A glossy panel on the robot's top has a shield-shaped pocket round its upward camera. Please design the piece that fills it and frames the camera's window and a small lamp.

Datum: the centre of the pocket's big end, on its flat floor.
- Outline: a belt round a circle of radius 15 at the datum and two of radius 3, 26 mm ahead and 11.5 to each side.
- The panel's surface round the pocket is a very shallow dome, 2.7 above the floor at the rear end and 1.2 at the front.
- On the floor stand the camera's window, 9.7 across and 1.1 high, 22 ahead; and the lamp's head, 4.3 across and 2.5 high, 9 behind.
- The lens's front is 0.5 below the floor. It needs a free view of 70° to every side of upright.

No load but wiping. The panel is tinted polycarbonate, and the two should look alike. 60,000 a year.

The view decides the shape. If the piece simply followed the dome, its edge behind the lens would stand about 2.3 above the lens's front. With a hole of radius 5.3 that leaves a view of 67°. So I dish it round the camera: the hole's edge is only 1.05 high, 1.55 above the lens, which opens the view to 74°. From there a shallow cone rises to radius 11.

The outline is 0.4 inside the pocket all round, and the top follows the dome 0.1 proud. The holes are 10.6 and 5.2 across, about 0.45 clear of window and lamp. The piece lies flat on the pocket's floor and is glued there.

It is tinted PC like the panel, so the two match. It runs from about 2.8 thick at the rear to little over 1 at the front. I gate it at the thick end, so the melt can feed the thin part round the camera.

The model, in CadQuery:

```python
"""Camera inset. The origin is the robot's middle on the ground, with +y ahead and +z up; the brief's datum lies at (0, 97, 83.8)."""

import math
import cadquery as cq

TOP_Z, LID_R, LID_EDGE_Z = 87.7, 136.5, 84.5
SHIELD = ((0, 97, 15), (11.5, 123, 3), (-11.5, 123, 3))
SHIELD_Z, CAMERA_Y, EYE_Y = 83.8, 119, 88


def polar(r, angle, x=0, y=0):
    return x + r * math.cos(math.radians(angle)), y + r * math.sin(math.radians(angle))


def belt(plane, circles, inset=0):
    """The outline round circles (x, y, r) that are listed anticlockwise."""
    ring = [(x, y, r - inset) for x, y, r in circles]
    normals = [math.degrees(math.atan2(b[1] - a[1], b[0] - a[0]) - math.acos((a[2] - b[2]) / math.dist(a[:2], b[:2]))) for a, b in zip(ring, ring[1:] + ring[:1])]
    x, y, r = ring[-1]
    outline = plane.moveTo(*polar(r, normals[-1], x, y))
    for (x, y, r), a, b in zip(ring, normals[-1:] + normals, normals):
        outline = outline.lineTo(*polar(r, a, x, y)).threePointArc(polar(r, a + (b - a) % 360 / 2, x, y), polar(r, b, x, y))
    return outline.close()


CROWN_R = (LID_R ** 2 + (TOP_Z - LID_EDGE_Z) ** 2) / (2 * (TOP_Z - LID_EDGE_Z))


def crown(inset=0):
    """All that lies under the top's shallow sphere."""
    return cq.Workplane("XY", origin=(0, 0, TOP_Z - CROWN_R)).sphere(CROWN_R - inset)


camera = (
    cq.Workplane("XZ", origin=(0, CAMERA_Y, 0))
    .polyline([(0, 83), (5.3, 83), (5.3, 84.85), (11, 85.6), (11, 86.5), (0, 86.5)])
    .close()
    .revolve(360, (0, 0), (0, 1))
)
eye = cq.Workplane("XY", origin=(0, EYE_Y, 80)).circle(5.2 / 2).extrude(10)

result = (
    belt(cq.Workplane("XY", origin=(0, 0, SHIELD_Z)), SHIELD, 0.4)
    .extrude(4)
    .intersect(crown(-0.1))
    .cut(camera)
    .cut(eye)
)
```
